Toy legs double as lacing beads. Each is a sealed hollow shell with a magnet in its root, and the lace hole through it needs a lining that also keeps the magnet in its place.

Sizes from the leg's seat, z along the leg:
- The cavity is a cone, 7.6 mm in radius at z = 1.7 and 12 at z = 27.5. A half-ball cap of 12 mm inside radius, centred at z = 27.5, closes it after this piece is in.
- The lace mouths are 4.65 mm holes at z = 16.6 on +x and z = 23.2 on -x.
- An 8 mm ball lies in a boss, 10.6 across and 9.05 high. It must be stopped at z = 9.2.
- The boss has two slots, 1.9 wide: at -y down to z = 7.6, at +y down to z = 5.1.
- A 3.5 mm lace must pass, and no wash water may enter the cavity. A wrongly fitted piece must show before the cap is welded.
- 20,000 a year.

The mouths differ by 6.6 mm in height, so the lining is a tube that crosses the leg at 17 degrees. It is 7 mm outside and 4.2 mm inside at its narrowest. The bore widens from the middle to both ends for two core pins, which makes it a simple ABS moulding.

The tube's ends follow the cone, 0.05 mm short of it. Because the cone opens upward, the piece drops in and closes both glue lines as it seats.

A 1.6 mm blade runs down from the tube and shuts the boss over the ball. Two tabs, 1.6 and 4.1 mm long, enter the slots. Turned round, the long tab lands in the shallow slot and the liner stands 2.5 mm proud.

The blade also runs up to z = 38.9, just under the cap's inside at 39.5. A liner standing proud therefore keeps the cap from closing, and the mistake is caught before the weld.

CAD program (FreeCAD, mm):

```python
"""Leg liner."""

import FreeCAD as App
import Part
from FreeCAD import Vector
from math import radians, tan

SIDE = 30.0                                   # sets how far the tube and the cuts overrun
DRAFT = 0.6                                   # degrees, on the tube's outside and in its bore
WALL = 1.7                                    # the leg's floor, and its side wall at the root
LIMB_WALL = 2.0                               # the leg's side wall at the top of the cone; it thins to WALL at the root
PLAY = 0.15
BOND = 0.05                                   # glue line that fixes and seals each end of a liner
BALL = 8.0                                    # N52 magnet: two such balls, 9.6 between centres, pull with 6.8 N
SKIN = 0.8
BALL_PLAY = 0.4                               # lets a ball turn its poles to any neighbour
BOSS_WALL = 1.1
TUBE_OD, TUBE_WAIST = 7.0, 4.2
BLADE_T = 1.6
TAB_W, TAB_LENGTHS = 1.6, (1.6, 4.1)          # its two unequal tabs: turned round, a liner stands 2.5 proud
LEG_ROOT = 18.0
LEG_BALL = 28.0
LEG_CONE = 27.5
LEG_BORE_Z = 19.7
LEG_BORE_SLANT = 17                           # degrees; at 23 the tube's high end would rise past the top of the cone
LEG_BLADE_TIP, LEG_BLADE_TOP = 4.0, 38.9


def cross_bore(z, slant, y=0.0):
    """A bore across a module: z along the bore, dipping toward +x."""
    return App.Placement(Vector(0, y, z),
                         App.Rotation(Vector(0, 1, 0), 90 + slant) * App.Rotation(Vector(0, 0, 1), 90))


LEG_BORE = cross_bore(LEG_BORE_Z, LEG_BORE_SLANT)


def boss_sizes(ball):
    """The radius of the boss round a ball behind the leg's seat, and the height of what stops the ball."""
    return (ball + BALL_PLAY) / 2 + BOSS_WALL, SKIN + ball + BALL_PLAY


def drafted(start, diameter, length, draft):
    """A round bar from that placement outward; it narrows with a positive draft."""
    bar = Part.makeCone(diameter / 2, diameter / 2 - length * tan(radians(draft)), length)
    bar.Placement = start
    return bar


def mouth(start, diameter, draft=DRAFT):
    """A hole that is drafted for its core, such as one end of a stringing bore: from that plane outward."""
    return drafted(start, diameter, 2 * SIDE, -draft)


def leg_room(play=0.0):
    """The conical room inside the leg."""
    flare = (LEG_BALL - LEG_ROOT) / 2 / LEG_CONE
    root = LEG_ROOT / 2 + flare * WALL - WALL - play
    r = LEG_BALL / 2 - LIMB_WALL - play
    room = Part.makeCone(root, r, LEG_CONE - WALL, Vector(0, 0, WALL))
    # keeps the cone's seam clear of the tube's ends
    return room.rotated(Vector(0, 0, 0), Vector(0, 0, 1), 90)


bore = LEG_BORE
bore_dir = bore.Rotation.multVec(Vector(0, 0, 1))
ends = (bore, bore * App.Placement(Vector(0, 0, 0), App.Rotation(Vector(1, 0, 0), 180)))
room = leg_room(BOND)
tip = LEG_BLADE_TIP
top = LEG_BLADE_TOP
ball = BALL

r, stop = boss_sizes(ball)
foot, inner = stop + BLADE_T / 2 * abs(bore_dir.z / bore_dir.x), r - BOSS_WALL + PLAY
left, right = ([(side * inner, foot), (side * inner, foot - length), (side * (inner + TAB_W), foot - length),
                (side * (inner + TAB_W), bore.Base.z + TUBE_OD / 2), (side * tip / 2, top)] for side, length in zip((-1, 1), TAB_LENGTHS))
across = bore_dir * (BLADE_T / bore_dir.x)

tube_halves = [drafted(start, TUBE_OD, SIDE / 2, DRAFT) for start in ends]
tube = tube_halves[0].fuse(tube_halves[1]).common(room)

outline = [Vector(0, y, z) - across * 0.5 for y, z in right + left[::-1]]
blade = Part.Face(Part.makePolygon(outline + outline[:1])).extrude(across)

liner = tube.fuse(blade)
for start in ends:
    liner = liner.cut(mouth(start, TUBE_WAIST))

result = liner.removeSplitter()
Part.show(result)
```
